Stations are in mm from the motor's mounting face, positive rearward.

- Drive end, to the 80 mm servo standard: 16 h6, from -40 to -3, open keyway 5 wide, 3 deep, 30 long; no shoulder beyond -3.
- Front bearing: bore 20, from 0 to 14; it locates the shaft both ways.
- Rotor core with a ring at each end: bore 20, from 24 to 90.
- Brake hub: bore 18, from 99.5 to 110.5, with a 4 x 4 x 10 key.
- Rear bearing: bore 15, from 145 to 156.
- Encoder hub: bore 8, from 162 to 173, slides for setting, with 2 free ahead of it.
- Hub, rear bearing and encoder go on from the rear, after the rotor.
- Loads: 7.16 N m, 20 N m of bending at the drive end, 147 N of thrust, 5,000 rpm.
- 5,000 a year.

Everything from the rotor back arrives from the rear, so the diameters fall that way: 20, 18, 15, 12 and 8. Each piece slides freely until it meets its own seat. A collar of 25 between 14 and 24 is the one high point. It stops the front bearing on one side and the rotor's ring on the other. A groove of 19 ahead of the bearing takes a circlip for thrust the other way.

C45 is strong enough unhardened. At the 16 mm end, with the keyway taken off, 20 N m give 20,000 / 323 = 62 MPa; the steel yields above 300. But the bending reverses at every turn, so fatigue decides. A notch factor of 2 at the keyway makes it 124 MPa. Unhardened C45 stands about half its tensile strength of 580, less a fifth for size and finish: 230 MPa, or 1.9 times the load.

The shaft is turned from bar. The seats for the bearings, 20.01 and 15.01, and for the hub, 18.02, are ground; the core's seat, 20.03, is knurled. The step from 16 to 20 has a 1 mm radius. The encoder's stub is 7.99, so that its hub slides, and ends at 171. Both ends have centre holes for grinding.

CAD program (build123d, mm):

```python
"""Motor shaft."""

import math
from build123d import *

PILOT_H = 3
LEAD_IN = 0.4
PRESS = 0.03
LIGHT_PRESS = 0.02
BEARING_FIT = 0.01
FRONT_BEARING = (20, 47, 14, 28.6)
REAR_BEARING = (15, 35, 11, 21.4)
FRONT_BEARING_Z = 0
REAR_BEARING_Z = 145
RETAINER_Z = FRONT_BEARING_Z + FRONT_BEARING[2]
SHEET, SHEETS, CORE_Z = 0.5, 120, 27
CORE_L = SHEET * SHEETS
CORE_END_Z = CORE_Z + CORE_L
RING_T = 3
SHAFT_D, SHAFT_END_Z, KEY_W, KEY_L, KEY_DEPTH = 16, -40, 5, 30, 3  # 16 h6 with a DIN 6885 keyway
SHOULDER_R, COLLAR_D, CORE_SEAT_D, NECK_D, HUB_SEAT_D = 1, 25, 20, 19.6, 18
TAIL_D, STUB_D, STUB_Z, TAIL_Z, STUB_PLAY = 12, 8, 160, 171, 0.01
SMALL_KEY = 4
SMALL_KEY_L = 10
SMALL_KEY_DEPTH = 2.5
CLIP_GROOVE_W = 1.3
CLIP_20_GROOVE = 19
BRAKE_Z = 105
BRAKE_PLATE_T = 3
DISC_T = 4
DISC_Z = BRAKE_Z + BRAKE_PLATE_T
ARMATURE_Z = DISC_Z + DISC_T
HUB_L = 11
HUB_ROOM = 1.5
HUB_Z = ARMATURE_Z - HUB_ROOM - HUB_L
CENTRE_HOLE_D = 3


def section(points, rounds=()):
    """A half section through the axis from (radius, z) points; rounds: (point number, radius)."""
    with BuildSketch(Plane.XZ) as sketch:
        with BuildLine():
            Polyline(*points, close=True)
        make_face()
        for k, radius in rounds:
            fillet(sketch.vertices().sort_by_distance((*points[k], 0))[0], radius)
    return sketch.sketch


def ring_section(bore, d, z0, z1, edge=0):
    a, b = bore / 2, d / 2
    if not edge:
        return section([(a, z0), (b, z0), (b, z1), (a, z1)])
    return section([(a + edge, z0), (b - edge, z0), (b, z0 + edge), (b, z1 - edge), (b - edge, z1), (a + edge, z1), (a, z1 - edge), (a, z0 + edge)])


def keyway(radius, z, length, width):
    """A round-ended seat on the +x side of a shaft, drawn on its floor."""
    with BuildSketch(Plane.YZ.offset(radius)) as sketch:
        with Locations((0, z)):
            SlotOverall(length, width, rotation=90)
    return sketch.sketch


HUB_KEY_Z = HUB_Z + HUB_L / 2
SHAFT_KEY_Z = SHAFT_END_Z + KEY_L / 2


def motor_shaft_outline():
    """(radius, z) from the drive end to the encoder's stub."""
    end, front, core, hub, rear = SHAFT_D / 2 - 0.005, (FRONT_BEARING[0] + BEARING_FIT) / 2, (CORE_SEAT_D + PRESS) / 2, (HUB_SEAT_D + LIGHT_PRESS) / 2, (REAR_BEARING[0] + BEARING_FIT) / 2
    rear_end, stub = REAR_BEARING_Z + REAR_BEARING[2], (STUB_D - STUB_PLAY) / 2
    return [(end - 0.5, SHAFT_END_Z), (end, SHAFT_END_Z + 0.5), (end, -PILOT_H), (front - LEAD_IN, -PILOT_H), (front, -PILOT_H + LEAD_IN), (front, RETAINER_Z),
            (COLLAR_D / 2, RETAINER_Z), (COLLAR_D / 2, CORE_Z - RING_T), (core, CORE_Z - RING_T), (core, CORE_END_Z + RING_T), (NECK_D / 2, CORE_END_Z + RING_T + 1),
            (NECK_D / 2, HUB_Z), (hub, HUB_Z), (hub, HUB_Z + HUB_L), (hub - 0.15, HUB_Z + HUB_L + 1), (hub - 0.15, REAR_BEARING_Z), (rear, REAR_BEARING_Z), (rear, rear_end),
            (rear - 0.5, rear_end + 0.5), (TAIL_D / 2, rear_end + 0.5), (TAIL_D / 2, STUB_Z), (stub, STUB_Z), (stub, TAIL_Z - 0.5), (stub - 0.5, TAIL_Z)]


centre = CENTRE_HOLE_D / 2
cone = centre / math.tan(math.radians(30))
with BuildPart() as part:
    revolve(section([(0, SHAFT_END_Z + cone), (centre, SHAFT_END_Z), *motor_shaft_outline(), (centre, TAIL_Z), (0, TAIL_Z - cone)], [(4, SHOULDER_R)]), Axis.Z)
    revolve(ring_section(CLIP_20_GROOVE, COLLAR_D, FRONT_BEARING_Z - CLIP_GROOVE_W, FRONT_BEARING_Z), Axis.Z, mode=Mode.SUBTRACT)
    # The drive end's keyway, open at the end. In this product the pinion's shaft is clamped over it, without a key.
    extrude(keyway(SHAFT_D / 2 - KEY_DEPTH, SHAFT_KEY_Z - KEY_W / 2, KEY_L + KEY_W, KEY_W), KEY_W, mode=Mode.SUBTRACT)
    extrude(keyway(HUB_SEAT_D / 2 - SMALL_KEY_DEPTH, HUB_KEY_Z, SMALL_KEY_L, SMALL_KEY), SMALL_KEY, mode=Mode.SUBTRACT)

result = part.part
```
